At the front left corner of a plug-in feeder unit, one upright joins floor plate to top plate, earths them together and holds the left edge of the switch operator; 4,000 are needed a year. From the frame's lower front left corner (x right, y back, z up), both plates have flanges with inner faces at x = 2, and M5 thread-rolling screws enter through them at y/z 10.5/19, 55/19, 9/264 and 56/264; two more pass through the post into a bracket on its right, at 25.5/248 and 50/248. The operator bears at y = 6 and hooks in at x 12 to 14 with two 12 mm high hooks, resting at z 88 and 207, which drop 5 mm below their necks behind the post; a forced handle pulls the lower one forward with 220 x 67/148 = 100 N, and cooling air must pass through the side behind.

The post has to tie two plates together and catch two hooks while blocking little air. It is 2 mm DC01, punched on a turret and folded, as 4,000 a year do not pay for a die. The stem is 26 mm deep and widens to 66 at the foot and 70 at the head, where the screws sit.

A flange turned in at y = 6 has two slots, 4.3 x 15.5 mm. A 12 mm hook passes through and then drops 3.5 mm behind the slot's lower edge. If the 7.5 mm strip below the lower slot took the 100 N alone, it would bend at 100 x 7/(7.5 x 2²/6) = 140 MPa; in 1.2 mm sheet that would be 390 MPa, too much for DC01.

Collars drawn 1.3 mm out of the sheet give the four frame screws 3.3 mm of thread. The powder coat leaves bare pads round the screws, for the earth path.

The part in build123d (millimetres):

```python
"""Left post."""

from math import acos, sin, tan
from build123d import *

T = 2
BEND = 2 * T
M3 = 3
M4 = 4
M5 = 5
M6 = 6
CLEAR = {M3: 3.4, M4: 4.5, M5: 5.5, M6: 6.6}
PILOT, COLLAR = 4.5, 1.3  # collars for the frame's M5 thread-rolling screws
HEIGHT = 280
POST_STEM, POST_HEAD, POST_FOOT = 32, (70, 229), (63, 33)  # depth; depth and height of each step
POST_FACE_Y, POST_FACE_X, POST_FACE_Z = 6, 20.5, (84, 232)
POST_TOE_Y, POST_TOE_X, POST_TOE_TOP, POST_WINDOW = -3, 14, 79, (11, 45, 60)
POST_SLOT, POST_RELIEF = (11.7, 16, -1.5, 14), 5  # a slot: from x, to x, and from z, to z above its tab's lower edge
POST_HOLES = {9: (23.5, 222), 3.5: (14, 222)}  # y and z by diameter; the small one stands nearer the bend
POST_TOP_SCREWS = [(9, 264), (56, 264)]
POST_LOW_SCREWS = [(10.5, 19), (55, 19)]
BRACKET_SCREWS = [(25.5, 248), (50, 248)]
OPERATOR_Z = 88
WING_TABS = (5, 124)
CUT = Mode.SUBTRACT
THROUGH = 400


def plan(z=0):
    """Sketch in x and y; extrudes toward +z."""
    return Plane.XY.offset(z)


def side(x=0):
    """Sketch in y and z; extrudes toward +x."""
    return Plane.YZ.offset(x)


def front(y=0):
    """Sketch in x and z; extrudes toward -y."""
    return Plane.XZ.offset(-y)


def outline(corners, mode=Mode.ADD):
    """A polygon; a third number rounds that corner."""
    if sum(a[0] * b[1] - a[1] * b[0] for a, b in zip(corners, corners[1:] + corners[:1])) < 0:
        corners = corners[::-1]
    points, ends, edges = [Vector(c[0], c[1]) for c in corners], [], []
    for k, (corner, p) in enumerate(zip(corners, points)):
        radius = corner[2] if len(corner) > 2 else 0
        if not radius:
            ends.append((p, p))
            continue
        a, b = (points[k - 1] - p).normalized(), (points[(k + 1) % len(points)] - p).normalized()
        half = acos(a.dot(b)) / 2
        ends.append((p + a * radius / tan(half), p + b * radius / tan(half)))
        edges.append(Edge.make_three_point_arc(ends[-1][0], p + (a + b).normalized() * (radius / sin(half) - radius), ends[-1][1]))
    edges += [Edge.make_line(ends[k - 1][1], e[0]) for k, e in enumerate(ends) if (ends[k - 1][1] - e[0]).length > 1e-6]
    face = Face(Wire.combine(edges)[0])
    add(face if face.normal_at().Z > 0 else -face, mode=mode)


def rect(u0, u1, v0, v1, radius=0, mode=Mode.ADD):
    outline([(u0, v0, radius), (u1, v0, radius), (u1, v1, radius), (u0, v1, radius)], mode)


def discs(d, centres=((0, 0),), mode=Mode.ADD):
    with Locations(*centres):
        Circle(d / 2, mode=mode)


def folded(path, t, radius=None, lift=0):
    """The section of a bent sheet; the metal lies left of the path. With a lift, it is that of a second sheet nested so far left of it."""
    radius = radius or t
    points = [Vector(*p) for p in path]
    ways = [(b - a).normalized() for a, b in zip(points, points[1:])]
    near, far = [], []
    for p, a, b in zip(points, ways[:1] + ways, ways + ways[-1:]):
        turn = a.cross(b).Z
        for face, depth in ((near, lift), (far, lift + t)):
            q = p + Vector(-a.Y - b.Y, a.X + b.X) * depth / (1 + a.dot(b))
            face.append((q.X, q.Y, 0 if abs(turn) < 1e-9 else radius + t - depth if turn > 0 else radius + depth))
    outline(near + far[::-1])


def pierce(reach=THROUGH):
    """Cuts the last sketch through, to both sides."""
    extrude(amount=reach, both=True, mode=CUT)


def collars(face, centres, t=T):
    """Pilot holes through a sheet, drawn out to collars on this face of it."""
    for d, length, mode in ((PILOT + t, COLLAR, Mode.ADD), (PILOT, COLLAR + t, CUT)):
        with BuildSketch(face.offset(COLLAR)) as rings:
            discs(d, centres)
        extrude(rings.sketch, -length, mode=mode)


top, face_z0, face_z1 = HEIGHT - BEND, *POST_FACE_Z
toe, face = POST_TOE_Y + BEND, POST_FACE_Y + BEND
with BuildPart() as post:
    with BuildSketch(side(T)):
        outline([(toe, BEND), (POST_FOOT[0], BEND, 2), (*POST_FOOT, 2), (POST_STEM, POST_FOOT[1], 2), (POST_STEM, POST_HEAD[1], 2),
                 (*POST_HEAD, 2), (POST_HEAD[0], top, 2), (0, top, 2), (0, face_z1 + POST_RELIEF), (face, face_z1 + POST_RELIEF),
                 (face, POST_TOE_TOP), (toe, POST_TOE_TOP)])
        # The reliefs at both ends of the face's bend have round ends
        for z0, z1 in ((face_z1, face_z1 + POST_RELIEF), (POST_TOE_TOP, face_z0)):
            discs(z1 - z0, [(face, (z0 + z1) / 2)], CUT)
        discs(CLEAR[M5], BRACKET_SCREWS, CUT)
        for d, centre in POST_HOLES.items():
            discs(d, [centre], CUT)
    extrude(amount=T)
    collars(side(2 * T), POST_TOP_SCREWS + POST_LOW_SCREWS)
    for y, x, z0, z1 in ((POST_FACE_Y, POST_FACE_X, face_z0, face_z1), (POST_TOE_Y, POST_TOE_X, BEND, POST_TOE_TOP)):
        with BuildSketch(plan(z0)):
            folded([(T, y + BEND + 1), (T, y), (x, y)], T)
        extrude(amount=z1 - z0)
    # Slots for the operator's hooks
    with BuildSketch(front(POST_FACE_Y)):
        for z in WING_TABS:
            rect(*POST_SLOT[:2], *[OPERATOR_Z + z + edge for edge in POST_SLOT[2:]])
    pierce(T)
    with BuildSketch(front(POST_TOE_Y)):
        rect(0, *POST_WINDOW)
    pierce(BEND)

result = post.part
```
